Each of a positioner's two drives has a spur stage between the motor and a hollow reducer. You have the large gear, 120 a year.

Datum is the reducer's input face, Ø154, on which the gear seats. The face has a pilot of Ø79.96, 6 mm long, and six M8 threads on Ø132, 15 mm deep. The motor's pinion has 18 teeth, module 2, 20°, and runs 155 mm off the axis. A ball bearing 90 × 115 × 13 sits on the gear from 23 to 36 mm behind the datum; its inner ring has a shoulder of Ø99. A tube of Ø70 passes through the middle.

The housing leaves a space of Ø288, with its floor 23 mm behind the datum. Grease is pumped in behind the gear and has to reach the reducer in front of it. Peak torque on the gear is 177 N m, top speed 555 rpm, and the drive reverses all day over two shifts.

The centre distance fixes the teeth: 2 × 155 / 2 − 18 = 137. The tip circle is then 278 mm, 5 mm clear of the housing all round.

At 177 N m the tooth force is 1,290 N. Over a 20 mm face, with a form factor near 0.45, the root sees about 72 MPa. Strength is easy, but the flanks must also resist wear over two shifts a day, so the gear is 16MnCr5, turned, hobbed and case-hardened. The Ø80 bore, the seating face and the bearing journal are ground afterwards, since they decide how true it runs.

A Ø98 shoulder, 3 mm long, stops the bearing in its place 3 mm behind the gear's back. It meets the web in a 1.5 mm fillet.

The six screw heads sink into counterbores 9 mm deep. That leaves 11 mm under each head, and an M8 × 25 reaches 14 mm into the reducer. Six 25 mm holes on Ø200 let the grease through.

CAD program (CadQuery, mm):

```python
"""Centre gear, turned about z. The datum, the reducer's input face, lies at z = -73; behind it is toward -z."""

import math
import cadquery as cq


def circle_of(count, diameter, start=0, centre=(0, 0)):
    """Evenly spaced places on a pitch circle."""
    angles = [math.radians(start + 360 * k / count) for k in range(count)]
    return [(centre[0] + diameter / 2 * math.cos(a), centre[1] + diameter / 2 * math.sin(a)) for a in angles]


LEAD_IN = 1
CLEAR = {3: 3.4, 4: 4.5, 5: 5.5, 6: 6.6, 8: 9, 10: 11, 12: 13.5, 16: 17.5}
MODULE = 2
GEAR_TEETH = 137
BACKLASH = 0.15
GEAR_Z, GEAR_WIDTH, GEAR_BORE, GEAR_SHOULDER, GEAR_FILLET = -73, 20, 80, 98, 1.5
GEAR_SCREWS, GEAR_COUNTERBORE = circle_of(6, 132), (15, 9)
GREASE_HOLES, GREASE_HOLE_D = circle_of(6, 200, 30), 25
HOUSING_FLOOR = -96
BEARING_BORE = 90
BEARING_WIDTH = 13
BEARING_Z = HOUSING_FLOOR - BEARING_WIDTH
GEAR_JOURNAL = BEARING_BORE + 0.025
GEAR_TIP = MODULE * (GEAR_TEETH + 2)
GEAR_OUTSIDE = [(GEAR_JOURNAL - 2, BEARING_Z), (GEAR_JOURNAL, BEARING_Z + LEAD_IN), (GEAR_JOURNAL, HOUSING_FLOOR), (GEAR_SHOULDER, HOUSING_FLOOR),
                (GEAR_SHOULDER, GEAR_Z - GEAR_WIDTH), (GEAR_TIP, GEAR_Z - GEAR_WIDTH), (GEAR_TIP, GEAR_Z)]
GEAR_INSIDE = [(GEAR_BORE + 2, GEAR_Z), (GEAR_BORE, GEAR_Z - LEAD_IN), (GEAR_BORE, BEARING_Z)]


def section(points):
    """The half section of a round piece, from (diameter, z)."""
    return cq.Workplane("XZ").polyline([(d / 2, z) for d, z in points]).close()


def drills(places, z, diameter, depth):
    """Round cutters from the level z upward."""
    return cq.Workplane("XY", origin=(0, 0, z)).pushPoints(places).circle(diameter / 2).extrude(depth)


def tooth_gaps(teeth, z, width):
    """The gaps of a 20 degree involute gear, with a tooth on +x, cut downward from the level z."""
    pitch, pressure = MODULE * teeth / 2, math.radians(20)
    base, root, beyond = pitch * math.cos(pressure), pitch - 1.25 * MODULE, pitch + 1.1 * MODULE

    def flank(r, side):
        roll = math.acos(base / r)
        half = (math.pi * MODULE / 2 + BACKLASH) / (2 * pitch) - (math.tan(pressure) - pressure) + math.tan(roll) - roll
        return r * math.cos(half), side * r * math.sin(half)

    radii = [root + (beyond - root) * k / 4 for k in range(5)]
    gap = (
        cq.Workplane("XY", origin=(0, 0, z))
        .moveTo(*flank(root, 1))
        .spline([flank(r, 1) for r in radii[1:]], includeCurrent=True)
        .threePointArc((beyond, 0), flank(beyond, -1))
        .spline([flank(r, -1) for r in radii[-2::-1]], includeCurrent=True)
        .close()
        .extrude(-width)
        .val()
    )
    return cq.Workplane("XY").newObject(
        [gap.rotate((0, 0, 0), (0, 0, 1), 360 * (k + 0.5) / teeth) for k in range(teeth)]
    )


gear = section(GEAR_OUTSIDE + GEAR_INSIDE).revolve(360, (0, 0, 0), (0, 1, 0))
gear = (
    gear.edges("%CIRCLE")
    .filter(lambda edge: abs(edge.radius() - GEAR_SHOULDER / 2) < 0.01)
    .edges(">Z")
    .fillet(GEAR_FILLET)
)

GEAR_BACK = GEAR_Z - GEAR_WIDTH
gear = (
    gear.cut(drills(GREASE_HOLES, GEAR_BACK, GREASE_HOLE_D, GEAR_WIDTH))
    .cut(drills(GEAR_SCREWS, GEAR_BACK, CLEAR[8], GEAR_WIDTH))
    .cut(drills(GEAR_SCREWS, GEAR_BACK, *GEAR_COUNTERBORE))
    .cut(tooth_gaps(GEAR_TEETH, GEAR_Z, GEAR_WIDTH))
)

result = gear
```
